We need the mounting that holds a liquid chiller on the rear cross beam of an outdoor patrol vehicle. The beam is a welded steel square tube, 40 × 40 mm with 3 mm walls and 6 mm outer corner radii, 470 mm long. Taking the middle of its top face as datum, the chiller's two M6 screws stand 135 mm to each side on the beam's centreline; they are 12 mm long and pass through a 4 mm base that is 32 mm wide. The chiller weighs 2.9 kg and sees 2 g on rough roads, about 57 N. The tube's wall must stay undrilled, so that water can't get in. Thirty a year, exposed to road spray.

The screws need thread above a tube that may not be drilled, so the mounting is a solid bar of plate: 300 × 36 × 12 mm, in S235, which welds to the beam and is coated with the frame.

The thickness comes from the screws. Below the chiller's 4 mm base they reach 8 mm into the thread, 1.3 times their diameter, and end 4 mm above the tube. The 36 mm width supports the whole 32 mm base and leaves 2 mm of the beam on each side, where the weld runs into the tube's rounded corner. At 300 mm long it extends 15 mm past each screw.

The load of 57 N decides nothing here. The blank is laser-cut, and its two holes are drilled and tapped M6 in a jig.

The model, in FreeCAD:

```python
"""Chiller foot."""

import FreeCAD as App
import Part
from FreeCAD import Vector

BEARER = (50, 12)
CHILLER_SCREW_X = 135
SIDES = (1, -1)

length = 2 * CHILLER_SCREW_X + 30
width = 36
thickness = BEARER[1]
holes = [(s * CHILLER_SCREW_X, 0, 6) for s in SIDES]

result = Part.makeBox(length, width, thickness, Vector(-length / 2, -width / 2, 0))
for x, y, d in holes:
    result = result.cut(Part.makeCylinder(d / 2, thickness + 2, Vector(x, y, -1)))

Part.show(result)
```
